This part joins a robot's forearm to the reducer that turns it. From the reducer's output face as zero:

The output is 70 mm across and stands 3 mm out of its case, with twelve M3 threads and a 3 mm dowel hole on a 62 mm circle. A ball bearing of 75 mm bore sits from 38 to 48 mm, and a 50 mm oil seal's lip runs at 52.5 mm. The forearm's face is at 62 mm; its 50 mm recess is 5 mm deep, with six M5 screws and a 4 mm dowel on a 38 mm circle. At the reducer end a cable tube's 45 mm collar lies from 0.5 to 3.5 mm, with three M3 screws on 36 mm and a 24 × 2.5 mm O-ring beyond it. A 13 mm cable sleeve passes through.

The housing bore is 92 mm up to the bearing and at least 95 mm from there forwards. The part must come out forwards with its bearing on. Torque peaks at 73 N m, bending at about 200 N m. 600 a year.

Everything here is round and on one axis, so it is turned from C45, which can also be hardened where the seal runs.

A 76 mm flange takes the twelve M3 screws, and a 2 mm rim centres it on the 70 mm output. Behind the flange the shaft narrows to 44 mm, which leaves room for the screw heads. With its 24 mm bore this waist sees 200,000 / 7,620 mm³ ≈ 26 MPa. Beside the tube's collar only 3.5 mm of flange joins it, so fatigue there is to be tested.

An 80 mm shoulder and the 75 mm bearing seat follow. They would hide the screws, so twelve 6.5 mm passages run through both. The 5.5 mm heads and the driver pass, and the shaft comes out without pulling the bearing.

The front spigot is 50 mm and ends at 67 mm, filling the forearm's recess. From 49.5 to 55 mm it is hardened and ground for the seal. Its end tapers at 20°, but over 2 mm only, to 48.5 mm. A 50 mm lip wants about 46.5 mm there and could catch on the edge, so the seal must go on over a thin fitting sleeve. The rear is recessed for the tube's collar and its O-ring.

The model, in build123d:

```python
"""J4 shaft."""

import math
from dataclasses import dataclass
from typing import NamedTuple
from build123d import *

WORLD = Location()
LEAD_IN = 0.5
PLAY = 0.04
TIGHT = 0.02
DRILL_POINT = 140
SEAL_LEAD = 20  # the angle of every edge that a seal passes
PITCH = {3: 0.5, 4: 0.7, 5: 0.8, 6: 1, 8: 1.25, 10: 1.5, 16: 2}
TAP_DRILL = {3: 2.5, 4: 3.3, 5: 4.2, 6: 5, 8: 6.8, 10: 8.5}
CLEARANCE = {3: 3.4, 4: 4.5, 5: 5.5, 6: 6.6, 8: 9, 16: 18}
FLIP = Rot(180, 0, 0)


def ring(pcd, count, z=0, start=0, turn=WORLD):
    return [Rot(0, 0, start + 360 * k / count) * Pos(pcd / 2, 0, z) * turn for k in range(count)]


def on(place, spots):
    return [place * spot for spot in spots]


class Drilled(NamedTuple):
    """Holes from their mouths along -z. With thread: tapped so deep, and d is the thread's size."""
    name: str
    at: list
    d: float
    depth: float
    thread: float = 0
    through: bool = False
    reamed: bool = False
    over: float = 0  # metal that stands above the mouth when it is drilled

    def cutter(self):
        r, floor = (TAP_DRILL[self.d] if self.thread else self.d) / 2, -self.depth
        steps = [(self.d / 2, -self.thread), (r, -self.thread)] if self.thread and not self.through else []
        r = self.d / 2 if self.through else r
        point = 0 if self.through else r / math.tan(math.radians(DRILL_POINT / 2))
        return revolved([(0, self.over), (self.d / 2, self.over), *steps, (r, floor), (0, floor - point)])


class Seat(NamedTuple):
    """Faces and bores from their floors along +z. size: a diameter, or (width, height, corner radius). A fit has a lead-in at its mouth."""
    name: str
    at: list
    size: object
    height: float
    cored: float = 0  # the diameter that is open before it is cut
    fit: bool = False
    island: float = 0  # the diameter of what stays standing in its middle

    def cutter(self):
        if isinstance(self.size, tuple):
            with BuildPart() as pocket:
                with BuildSketch():
                    RectangleRounded(*self.size)
                extrude(amount=self.height)
            return pocket.part
        r, top = self.size / 2, self.height
        mouth = [(r, top - LEAD_IN), (r + LEAD_IN, top)] if self.fit else [(r, top)]
        return revolved([(self.island / 2, 0), (r, 0), *mouth, (self.island / 2, top)])


class Bevel(NamedTuple):
    """The slanted mouth of a seat, from its face along -z. size: as of the seat. angle: from the axis."""
    name: str
    at: list
    size: object
    depth: float
    angle: float = 45

    def flare(self):
        return self.depth * math.tan(math.radians(self.angle))

    def cutter(self):
        if isinstance(self.size, tuple):
            with BuildPart() as mouth:
                with BuildSketch():
                    RectangleRounded(*(size + k * self.flare() for size, k in zip(self.size, (2, 2, 1))))
                extrude(amount=-self.depth, taper=self.angle)
            return mouth.part
        return revolved([(0, -self.depth), (self.size / 2, -self.depth), (self.size / 2 + self.flare(), 0), (0, 0)])


class Bolts(NamedTuple):
    """A pattern of screws. Each place lies on the face that is tapped, with z toward the head."""
    at: list
    m: int
    length: float
    grip: float
    kind: str = "ISO4762"

    def placed(self, place):
        return self._replace(at=on(place, self.at))

    def seen_from(self, place):
        return self.placed(place.inverse())

    def heads(self):
        return [spot * Pos(0, 0, self.grip) for spot in self.at]

    def tapped(self, name, wall=0):
        thread = math.ceil(self.length - self.grip + 1.5 * PITCH[self.m])
        return Drilled(name, self.at, self.m, wall, wall, True) if wall else Drilled(name, self.at, self.m, thread + 2 * PITCH[self.m], thread)

    def clearance(self, name, over=0):
        return Drilled(name, self.heads(), CLEARANCE[self.m], self.grip, through=True, over=over)

    def threads(self, depth=0):
        depth = depth or self.tapped("").thread
        return [thread(spot, self.m, depth) for spot in self.at]


class Pins(NamedTuple):
    """Dowels. Each place lies on the face that they are pressed into, with z toward the piece that slides on."""
    at: list
    d: float
    length: float
    sunk: float
    diamond: bool = False  # it only clocks: relieved along x, the line to the pilot or the round dowel

    def placed(self, place):
        return self._replace(at=on(place, self.at))

    def pressed(self, name):
        return Drilled(name, self.at, self.d, self.sunk + 1, reamed=True)

    def sliding(self, name, wall=0):
        return Drilled(name, [spot * FLIP for spot in self.at], self.d + TIGHT, wall or self.length - self.sunk + 1, through=bool(wall), reamed=True)


def thread(place, d, depth, male=False, pitch=0):
    return {"male": male, "d": d, "pitch": pitch or PITCH[d], "from": tuple(place.position), "to": tuple((place * Pos(0, 0, -depth)).position)}


def machine(*cuts):
    """Takes the cuts out of the part that is being built: the seats first, then their mouths, then the holes."""
    for kind in (Seat, Bevel, Drilled):
        if cutters := [cutter.moved(spot) for cut in cuts if isinstance(cut, kind) for cutter in [cut.cutter()] for spot in cut.at]:
            add(cutters, mode=Mode.SUBTRACT)


def chamfered(points):
    """A profile in which a point (r, z, c) is a corner broken by c."""
    out = []
    for k, p in enumerate(points):
        near = (points[k - 1], points[(k + 1) % len(points)]) if len(p) > 2 and p[2] else ()
        out += [tuple(a + (b - a) * p[2] / math.dist(p[:2], q[:2]) for a, b in zip(p[:2], q[:2])) for q in near] or [p[:2]]
    return out


def rounded(points):
    """The edges round a profile in which a point (x, y, r) is a corner rounded by r."""
    ends = []
    for k, p in enumerate(points):
        at, before, after = (Vector(q[0], q[1]) for q in (p, points[k - 1], points[(k + 1) % len(points)]))
        if len(p) > 2:
            a, b = (before - at).normalized(), (after - at).normalized()
            half = math.radians(a.get_angle(b)) / 2
            ends.append((at + a * (p[2] / math.tan(half)), at + (a + b).normalized() * (p[2] / math.sin(half) - p[2]), at + b * (p[2] / math.tan(half))))
        else:
            ends.append((at,))
    edges = []
    for corner, following in zip(ends, ends[1:] + ends[:1]):
        edges += [Edge.make_three_point_arc(*corner)] if len(corner) > 1 else []
        edges += [Edge.make_line(corner[-1], following[0])] if (corner[-1] - following[0]).length > 1e-6 else []
    return edges


def facing_up(face):
    return face if face.normal_at().Z > 0 else -face


def outline(points):
    turning = sum(a[0] * b[1] - a[1] * b[0] for a, b in zip(points, points[1:] + points[:1]))
    return facing_up(Face(Wire(rounded(points if turning > 0 else points[::-1]))))


def revolved(points, radii=False):
    """About Z, from points (r, z); a third number breaks that corner, or rounds it with radii."""
    profile = Plane.XZ * outline(points if radii else chamfered(points))
    with BuildPart() as part:
        revolve(profile, Axis.Z)
    return part.part


def seal_lead(r, z, length):
    """The end of a shaft at z over which a seal slides, as points toward that end. length is negative for an end that points to -z."""
    return [(r, z - length), (r - abs(length) * math.tan(math.radians(SEAL_LEAD)), z)]


class Bearing(NamedTuple):
    bore: float
    outside: float
    width: float
    race: float  # where the inner ring ends
    z: float = 0

    def track(self, more):
        """The face between the rings. The balls are drawn as a ridge of the inner ring"""
        r, low, high = self.race / 2 + more, 0.3 * self.width - more, 0.7 * self.width + more
        return [(r, 0), (r, low), (r + 1, low), (r + 1, high), (r, high), (r, self.width)]

    def inner(self):
        return revolved([*self.track(0), (self.bore / 2, self.width), (self.bore / 2, 0)])

    def outer(self):
        return revolved([*self.track(PLAY), (self.outside / 2, self.width, 0.3), (self.outside / 2, 0, 0.3)])


O_RING_GROOVE = (2, 3.3)


@dataclass(eq=False)
class StrainWave:
    """z = 0 on the output face, +z toward the input. The output ring runs in a crossed roller bearing in the case."""
    od: float
    output: float
    proud: float
    flange: tuple
    length: float
    case: Bolts
    carrier: Bolts
    dowel: Pins
    hollow: float
    wave: float
    ratio: int
    bearings: tuple = ()  # of the input, one on each side of the wave generator; without them the motor's shaft carries it

    def back_wall(self):
        return min([self.length - 3, *(bearing.z for bearing in self.bearings[1:])])


WRIST_DOWEL = (3, 8)  # pressed into the link on the bench; it slides into the reducer, whose bearing never takes the press's force
J4_REDUCER = StrainWave(90, 70, 3, (18, 32), 32, Bolts(ring(83, 12, 32, 15, FLIP), 3, 20, 14), Bolts(ring(62, 12, 0, 0, FLIP), 3, 12, 7), Pins(ring(62, 1, 0, 15), *WRIST_DOWEL, 4, diamond=True), 21, 48, 50,
                        (Bearing(25, 37, 7, 28.8, 5.5), Bearing(35, 47, 7, 39, 32)))  # 6805 and 6807
NOSE_X = 225
J4_OUTPUT_X = 164
J4_BEARING_X = 202
J4_BEARING, J4_SEAL = Bearing(75, 95, 10, 82), (50, 100, 10)  # bearing 6815, pressed on the shaft and free to slide in the elbow
LINER_COLLAR = (45, 0.5, 3.5)
SHAFT_SEAT = J4_BEARING_X - J4_OUTPUT_X
SHAFT_FACE, SHAFT_SPIGOT, SHAFT_PILOT, SHAFT_WAIST, SHAFT_BORE = SHAFT_SEAT + J4_BEARING.width, J4_SEAL[0], 5, 44, 24
SHAFT_END, SHAFT_DISC = NOSE_X + 1 + SHAFT_PILOT - J4_OUTPUT_X, SHAFT_SEAT - 3
SHAFT_LEAD = 2
LINER_RING_SEAT = (SHAFT_BORE / 2 + 3.2, LINER_COLLAR[2] + O_RING_GROOVE[0])
SHAFT_FLANGE = [(38, -2, LEAD_IN), (38, J4_REDUCER.carrier.grip)]
SHAFT_FRONT = [(40, SHAFT_DISC), (40, SHAFT_SEAT), (J4_BEARING.bore / 2 + 0.005, SHAFT_SEAT), (J4_BEARING.bore / 2 + 0.005, SHAFT_FACE, LEAD_IN), (SHAFT_SPIGOT / 2, SHAFT_FACE), *seal_lead(SHAFT_SPIGOT / 2, SHAFT_END, SHAFT_LEAD)]
SHAFT_OUTSIDE = [*SHAFT_FLANGE, (SHAFT_WAIST / 2, J4_REDUCER.carrier.grip), (SHAFT_WAIST / 2, SHAFT_DISC), *SHAFT_FRONT]
SHAFT_INSIDE = [(SHAFT_BORE / 2, SHAFT_END, 1), (SHAFT_BORE / 2, LINER_RING_SEAT[1]), LINER_RING_SEAT, (LINER_RING_SEAT[0], LINER_COLLAR[2]), (LINER_COLLAR[0] / 2 + PLAY / 2, LINER_COLLAR[2]),
                (LINER_COLLAR[0] / 2 + PLAY / 2, 0, 0.3), (J4_REDUCER.output / 2, 0), (J4_REDUCER.output / 2, -2, LEAD_IN)]
FOREARM_BOLTS, SHAFT_DOWEL = Bolts(ring(38, 6, SHAFT_END, 30), 5, 20, 10), Pins(ring(38, 1, SHAFT_END), 4, 10, 5)
LINER_BOLTS = Bolts(ring(36, 3, -LINER_COLLAR[2]), 3, 8, LINER_COLLAR[2] - LINER_COLLAR[1], "ISO10642")  # in the reducer's frame
SHAFT_BOLTS = J4_REDUCER.carrier.placed(FLIP)
J4_SHAFT_CUTS = [SHAFT_BOLTS.clearance("output screws"), Drilled("screw passages", on(Pos(0, 0, SHAFT_FACE), SHAFT_BOLTS.at), 6.5, SHAFT_FACE - SHAFT_DISC, through=True),
                 J4_REDUCER.dowel.placed(FLIP).pressed("output dowel"), FOREARM_BOLTS.tapped("forearm screws"), SHAFT_DOWEL.pressed("forearm dowel"), LINER_BOLTS.placed(FLIP).tapped("liner screws")]

with BuildPart() as part:
    add(revolved(SHAFT_OUTSIDE + SHAFT_INSIDE))
    machine(*J4_SHAFT_CUTS)

result = part.part
```
